This cage guards a spinning laser scanner on top of a floor robot, and must report when a low shelf pushes it. Origin on the scanner's axis; y rear, z up from the floor, in mm.

- Scanner head: 60 across, up to z 91, looking out at z 83 all round. Forward view matters most.
- Cap above: underside at z 89, four 2.05 holes at radius 36, at 25°, 155°, 205° and 335° from +x.
- Deck: opening 67 across. Shoulder screws, 3 mm, at radius 45, at 65°, 115°, 245° and 295°; heads bear at z 73.1. Front seats at z 71.5, rear seats at 71.1.
- Switch: plunger top at z 71.5, y 42.5; 1.6 N.
- Top panel: z 74.8 to 77, hole 83 across.

Worst push: 60 N rearward at z 91. Dust falls in. Make 100,000 a year.

The cage has two jobs that pull apart: let the scanner see, and carry 60 N. Four posts, 4.6 mm square, do it. Each hides less than 8° of the view, and the front 120° stay clear. As a free cantilever each post carries 15 N at 17 mm, about 20 MPa, which PC-ABS bears.

The posts stand on a ring whose raised rim fills the panel's hole to a gap of 1.3 mm. Four thin ears, 1.3 mm, lie under the screw heads with 0.3 mm to spare, so the cage can rock on the front pair. A tail at the rear rests on the plunger. The lever is 80 mm to the switch against 19.5 mm of height, so about 6.6 N at the cap trips it. The lower rear seats stop the cage after 0.4 mm.

Pins of 2 mm on the posts enter the cap for welding. It is injection moulded without slides, since posts, ears and pins all draw upright.

The model, in build123d:

```python
"""Turret cage."""

import math
from build123d import *

WALL = 2.5  # shells
DRAFT = 0.6  # degrees
TOP = 77
TURRET = (0, -32)
CAGE_R = 40.2
CAGE_BORE = 67
CAP_LOW = 89
POST_R, POST_W, POST_ANGLES = 36, 4.6, (25, 155, 205, 335)
CAGE_EAR_R, CAGE_EAR_W, CAGE_EAR_ANGLES, CAGE_SEAT, CAGE_EAR_TOP = 45, 6.5, (65, 115, 245, 295), 71.5, 72.8
CAGE_SHOULDER = (3, 2.2)
TURRET_SWITCH = (0, 10.5)


def polar(r, degrees, about=(0, 0)):
    return about[0] + r * math.cos(math.radians(degrees)), about[1] + r * math.sin(math.radians(degrees))


def heading(a, b):
    return math.degrees(math.atan2(b[1] - a[1], b[0] - a[0]))


def disc(at, d):
    return Face(Wire.make_circle(d / 2, Plane((*at, 0))))


def outline(points, r=0):
    face = Face(Wire.make_polygon([(*p, 0) for p in points]))
    return face.fillet_2d(r, face.vertices()) if r else face


def rect(x0, x1, y0, y1, r=0):
    (x0, x1), (y0, y1) = sorted((x0, x1)), sorted((y0, y1))
    return outline([(x0, y0), (x1, y0), (x1, y1), (x0, y1)], r)


def patch(at, w, h, r=0):
    return rect(at[0] - w / 2, at[0] + w / 2, at[1] - h / 2, at[1] + h / 2, r)


def hull(*circles):
    """The outline of a band drawn tight round circles (centre, radius)."""
    start = now = min(circles, key=lambda c: c[0][1] - c[1])
    normal, runs = -90, []
    while not runs or now != start or len(runs) < 2:
        ways = [((heading(now[0], c[0]) - math.degrees(math.acos((now[1] - c[1]) / gap)) - normal + 1e-6) % 360, c)
                for c in circles if (gap := math.dist(now[0], c[0])) > abs(now[1] - c[1])]
        turn, ahead = min(ways)
        normal += turn - 1e-6
        runs.append((now, ahead, normal))
        now = ahead
    edges = []
    for (a, b, normal), (_, _, onward) in zip(runs, runs[1:] + runs[:1]):
        edges.append(Edge.make_line(polar(a[1], normal, a[0]), polar(b[1], normal, b[0])))
        edges.append(Edge.make_three_point_arc(*[polar(b[1], normal + (onward - normal) % 360 * k, b[0]) for k in (0, 0.5, 1)]))
    return Face(Wire(edges))


def stadium(a, b, d):
    return hull((a, d / 2), (b, d / 2))


def prism(face, z0, z1, draft=DRAFT, on=Plane.XY):
    """The outline at z0, drawn to z1; it narrows on the way by the draft."""
    solid = Solid.extrude(face.moved(Pos(0, 0, z0)), (0, 0, z1 - z0))
    if draft:
        walls = [f for f in solid.faces() if abs(f.normal_at().Z) < 0.5]
        solid = solid.draft(walls, Plane((0, 0, z0), z_dir=(0, 0, z1 - z0)), draft)
    return solid.moved(on.location)


def turned(points, at=(0, 0), rounds=None):
    """A profile (r, z) turned about an upright axis; rounds gives corners a radius by their number."""
    face = Face(Wire.make_polygon([(r, 0, z) for r, z in points]))
    for k, radius in (rounds or {}).items():
        face = face.fillet_2d(radius, [face.vertices().sort_by_distance((points[k][0], 0, points[k][1]))[0]])
    return Solid.revolve(face, 360, Axis.Z).moved(Location((*at, 0), (0, 0, 90)))


def pad(faces, z0, z1, draft=DRAFT, on=Plane.XY, mode=Mode.ADD):
    add([prism(f, z0, z1, draft, on) for f in (faces if isinstance(faces, list) else [faces])], mode=mode)


def pocket(faces, z0, z1, draft=DRAFT, on=Plane.XY):
    pad(faces, z0, z1, draft, on, Mode.SUBTRACT)


def holes(places, d, z0, z1, on=Plane.XY):
    pocket([disc(p, d) for p in places], z0, z1, 0, on)


ears = [polar(CAGE_EAR_R, a) for a in CAGE_EAR_ANGLES]
with BuildPart() as cage:
    add(turned([(CAGE_BORE / 2, CAGE_SEAT), (CAGE_R, CAGE_SEAT), (CAGE_R - 0.1, TOP), (CAGE_R - 2.1, TOP), (CAGE_R - 2.2, CAGE_SEAT + WALL), (CAGE_BORE / 2, CAGE_SEAT + WALL)]))
    pad([stadium(polar(CAGE_R - 1, a), polar(CAGE_EAR_R, a), CAGE_EAR_W) for a in CAGE_EAR_ANGLES], CAGE_SEAT, CAGE_EAR_TOP, 0)
    pad(stadium((0, CAGE_R - 1), (0, TURRET_SWITCH[1] - TURRET[1]), 9), CAGE_SEAT, CAGE_EAR_TOP, 0)  # the tail: a blow from ahead or above presses it onto its switch
    pad([patch((POST_R, 0), POST_W, POST_W, 0.8).rotate(Axis.Z, a) for a in POST_ANGLES], CAGE_EAR_TOP, CAP_LOW)
    pad([disc(polar(POST_R, a), 2) for a in POST_ANGLES], CAP_LOW, CAP_LOW + 2.5, 0)
    holes(ears, CAGE_SHOULDER[0] + 0.3, CAGE_SEAT, TOP)

result = cage.part
```
